Two circuit boards hang one above the other in a small quadcopter. This part keeps them apart and guides two loose cables past them. Datum: centre of the boards, axes along their edges; mm.

- Four M2 screws on a 25.5 square. Soft grommets of 4.5 diameter press on the part from above and below at each screw; the boards' facing sides are 4.7 apart, and the grommets take 3.2 of that, so 1.5 is left for the part.
- Wires join the boards through the middle. A socket on the lower board, x 1.5 to 7.5, y -11.5 to -8.5, reaches up into the part's level.
- Propeller tips pass 17.5 from the centre, opposite the middle of each edge.
- A camera cable of 1.1 diameter and an antenna lead of 0.8 pass vertically, 23.2 from the centre, on the diagonals at 135 and 45 degrees. Both have plugs fitted, so they can't be threaded through a closed hole.
- It must not conduct or chafe; 500 a year.

Cables with plugs on need eyes that open sideways and close again, so the material has to be soft. The shape is flat, so I laser-cut it from EPDM sheet of 80 Shore A, 1.5 mm thick. That needs no tool, and the hard grade still keeps its shape as a frame.

The frame is 30.5 mm square, 2.25 mm clear of the propeller tips in plan. Its rim is only 2.2 mm wide, which leaves the middle open for the wires and clears the socket by about 1.5 mm. At each screw the rim widens to a 4.8 mm disc, a little larger than the grommet that presses on it.

Two arms reach out along the diagonals to eyes of 4.8 mm, with 1.8 mm holes. A slit 0.6 mm wide opens each eye outward. Both cables are thicker than the slit, so they are pushed in and stay, with room to move in the hole.

CAD program (build123d, mm):

```python
"""Stack spacer. Parts the two boards, and leads camera cable and antenna lead through its soft eyes."""

from build123d import *

STACK_PITCH = 25.5  # standard whoop board pattern, M2
M2_CLEAR = 2.2
SPACER_T = 1.5
SPACER_RIM = 2.2
EYE_R, EYE_D, EYE_HOLE, EYE_SLIT, EYE_NECK = 23.2, 4.8, 1.8, 0.6, 3
COVER_SIDE = 30.5
COVER_BOSS_D = 4.8
COVER_NOOK_R = 1
COVER_R = (COVER_SIDE - STACK_PITCH) / 2
STACK_HOLES = [(sx * STACK_PITCH / 2, sy * STACK_PITCH / 2) for sx in (-1, 1) for sy in (-1, 1)]

with BuildPart() as spacer:
    with BuildSketch():
        RectangleRounded(COVER_SIDE, COVER_SIDE, COVER_R)
        RectangleRounded(COVER_SIDE - 2 * SPACER_RIM, COVER_SIDE - 2 * SPACER_RIM, COVER_NOOK_R, mode=Mode.SUBTRACT)
        with Locations(*STACK_HOLES):
            Circle(COVER_BOSS_D / 2)
        for angle in (45, 135):
            with Locations(Rot(0, 0, angle) * Pos(EYE_R, 0)):
                with Locations((-EYE_NECK / 2, 0)):
                    SlotCenterToCenter(EYE_NECK, EYE_D)
                Circle(EYE_HOLE / 2, mode=Mode.SUBTRACT)
                Rectangle(EYE_D, EYE_SLIT, align=(Align.MIN, Align.CENTER), mode=Mode.SUBTRACT)
        with Locations(*STACK_HOLES):
            Circle(M2_CLEAR / 2, mode=Mode.SUBTRACT)
    extrude(amount=SPACER_T)

result = spacer.part
```
